A station's lifting table can run too far and push an overhead carrier up off its rail. Stops under the rail must take that push before sensors and guide rollers do.

- Datum: the top of the steel plate that the stop stands on, at the rail's middle. The rail's underside is 25 mm above it.
- The rail is aluminium, 80 mm wide, with 2 mm rounded lower edges.
- The nearest sensor stands 8 mm below the rail. In normal travel the stop must not touch the rail.
- Discs 30 mm across and 3 mm thick are glued along the middle of the rail's underside and must pass freely, also when the carrier is raised.
- Upward load taken as 1 kN on each stop, rarely.
- Each carrier has four, so 160 a year.

The stop has to meet the rail early but never rub on it. At 23 mm high it leaves 2 mm, so the sensor still has 6 mm when the stop touches.

It is a small upright plate of S355, 12.7 mm thick, laser-cut and welded on its lower edge. The profile carries every feature, so nothing is machined. It is 76 mm wide, which keeps contact on the flat of the rail and off its rounded edges.

A notch 40 mm wide and 6 mm deep lets the discs through, with 5 mm on each side and 5 mm below them. Raised by 2 mm, the carrier still clears them by 3 mm.

Two lands remain, each with about 14 mm of flat. At 1 kN they press on the aluminium with 1,000 / (2 × 14 × 12.7) = 2.8 MPa. Their corners are rounded to 2 mm so they don't dig in.

CAD program (OpenSCAD, mm):

```openscad
// Up-stop.

$fn = 96;

T_PLATE = 12.7;
RAIL_W = 80;
HEAD_LOW = 25;
UP_STOP_GAP = 2;

half = RAIL_W / 2 - 2;
top = HEAD_LOW - UP_STOP_GAP;
notch_half = 20;
notch_depth = 6;
corner_r = 2;
eps = 0.01;

// Rounds every corner of a 2D shape, inner and outer.
module rounded(r) {
    offset(r = -r) offset(r = 2 * r) offset(delta = -r) children();
}

module profile() {
    skirt = 2 * corner_r; // carries the lower rounds, cut off to leave a sharp foot
    difference() {
        rounded(corner_r)
            difference() {
                translate([-half, -skirt]) square([2 * half, top + skirt]);
                translate([-notch_half, top - notch_depth])
                    square([2 * notch_half, notch_depth + eps]);
            }
        translate([-half - 1, -skirt - 1]) square([2 * half + 2, skirt + 1]);
    }
}

// Stands on the roller plate; tags and magnets pass through its notch.
module up_stop() {
    rotate([90, 0, 0])
        linear_extrude(height = T_PLATE, center = true)
            profile();
}

up_stop();
```
